- This ring lies round a motor's steel can and shares the magnets' return flux with it.
- Datum: can's front face, z rearward; poles on x, flats facing ±y.
- Can: 35.7 mm across, 29 mm over the flats, corners of 2.5 mm radius, wall 1 mm.
- Front stop: a pip on the +y flat, 1.8 wide and 0.6 high, ending at z 7.5.
- Rear stop: a catch on the −y flat, 3 wide and 0.6 high, its face at z 42.5.
- The magnets lie from z 5.5 to 41.5.
- Flux across each flat: 0.145 mWb, shared with the can.
- Room outside: 42 mm across, 35 mm over the flats.
- It must not rattle or shift at 100 g. The surroundings are dry.
- Yearly need: 500,000.

Over 37.5 mm of length, the can's 1 mm wall alone would have to carry 3.9 T. Another 1 mm of steel brings that to 1.9 T, near saturation but workable, and the outside stays at 37.7 × 31 mm.

A strip of galvanised DX51D, wrapped in a progressive die, needs no drawing or plating. It leaves a 2.5 mm seam. I put the seam on the pole axis, where the return flux parts to either side and little crosses the gap.

The inside is drawn 0.02 mm smaller than the can; when free, the split ring closes by 2 mm at its seam, so it grips. Its inner corners have a 1.5 mm radius, sharper than the can's 2.5 mm, so it seats on the faces and not on the corners. A notch, 2 mm wide and 2.5 mm deep, takes the pip. The plain rear edge meets the catch.

The model, in build123d:

```python
"""Flux sleeve. z = 0 is its front edge, which lies 5 mm behind the can's front face."""

from build123d import *

CAN_D = 35.7
CAN_FLATS = 29
CAN_CORNER = 2.5
SLEEVE_L = 37.5
SLEEVE_T = 1
SLEEVE_BEND = 1.5
SLEEVE_GRIP = 0.02  # it lies so much under the can's diameter
NOTCH_W, NOTCH_L = 2, 2.5
SEAM = 2.5


def outline(inset=0.0, corner=None):
    """The motor's section, a circle with two flats, so far inside the can's outer face."""
    with BuildSketch() as section:
        with Locations(Rot(0, 0, 90)):
            Circle(CAN_D / 2 - inset)
        Rectangle(2 * CAN_D, CAN_FLATS - 2 * inset, mode=Mode.INTERSECT)
        fillet(section.vertices(), corner or max(CAN_CORNER - inset, 1))
    return section.sketch


with BuildPart() as sleeve:
    with BuildSketch():
        add(outline(SLEEVE_GRIP / 2 - SLEEVE_T, SLEEVE_BEND + SLEEVE_T))
        add(outline(SLEEVE_GRIP / 2, SLEEVE_BEND), mode=Mode.SUBTRACT)
        with Locations((CAN_D / 2, 0)):
            Rectangle(4 * SLEEVE_T, SEAM, mode=Mode.SUBTRACT)
    extrude(amount=SLEEVE_L)
    with BuildSketch(Plane.XZ):
        SlotOverall(2 * NOTCH_L, NOTCH_W, rotation=90)
    extrude(amount=-CAN_D, mode=Mode.SUBTRACT)

result = sleeve.part
```
